- Covers the crest on a figurine's head in yellow, and hides a coil groove that is wound before the tape goes on.
- Datum: the front face of the head, at the foot of the crest; z points forward.
- Crest: printed resin, 8.6 mm wide and 0.8 mm high, from z = -4 to a peak at z = 0.6. The peak's upper front edge has a 0.3 mm radius.
- An open groove crosses the crest's full width from z = -2.6 to -0.8.
- The front of the peak must be yellow as well; the sides may show.
- The head is where people pick the figure up, so the front edge gets rubbed.
- 20 figures a year, kept indoors.

The groove has to stay open for winding, so its cover comes afterwards and must bridge a gap. Self-adhesive polyester film of 0.15 mm does that without sagging noticeably over 1.8 mm. Paint couldn't. It is cut flat by laser.

The strip is 8.6 mm wide, the same as the crest. On top it runs from the back edge to the start of the front radius, 4.3 mm. It sticks on both sides of the groove, with 1.4 mm behind it and 1.1 mm of flat in front.

If it ended at the front edge, a thumb would lift it. It folds down 90 degrees over the crest's own 0.3 mm radius and runs another 0.5 mm, to the foot of the peak. That short flap covers the front in yellow and turns the film's free edge away from the hand. Polyester springs back, and 0.5 mm of adhesive is too little to hold the flap against that. So the strip is creased before it is laid, over a steel edge and far enough past 90 degrees that it rests at 90 by itself. The fold is then set on the crest's front edge, and the top pressed down from there to the back.

CAD program (CadQuery, mm):

```python
"""Crest tape. The origin is on the head's front face, 5.5 mm below the foot of the crest; y points up and z forward."""

import cadquery as cq

TAPE = 0.15  # yellow insulating tape; polyester, as a laser can't cut PVC
TAPE_FOLD_R = 0.3  # inside radius where tape goes round an edge
HEAD_TOP = 5.5
EYE_SLOT_X1 = 4.3
CREST_H, CREST_PEAK, CREST_BACK = 0.8, 0.6, 4

crest_top = HEAD_TOP + CREST_H
outer_r = TAPE_FOLD_R + TAPE

tape = (
    cq.Workplane("YZ")
    .moveTo(crest_top, -CREST_BACK)
    .lineTo(crest_top, CREST_PEAK - TAPE_FOLD_R)
    .tangentArcPoint((-TAPE_FOLD_R, TAPE_FOLD_R))
    .lineTo(HEAD_TOP, CREST_PEAK)
    .lineTo(HEAD_TOP, CREST_PEAK + TAPE)
    .lineTo(crest_top - TAPE_FOLD_R, CREST_PEAK + TAPE)
    .tangentArcPoint((outer_r, -outer_r))
    .lineTo(crest_top + TAPE, -CREST_BACK)
    .close()
    .extrude(EYE_SLOT_X1, both=True)
)

result = tape
```
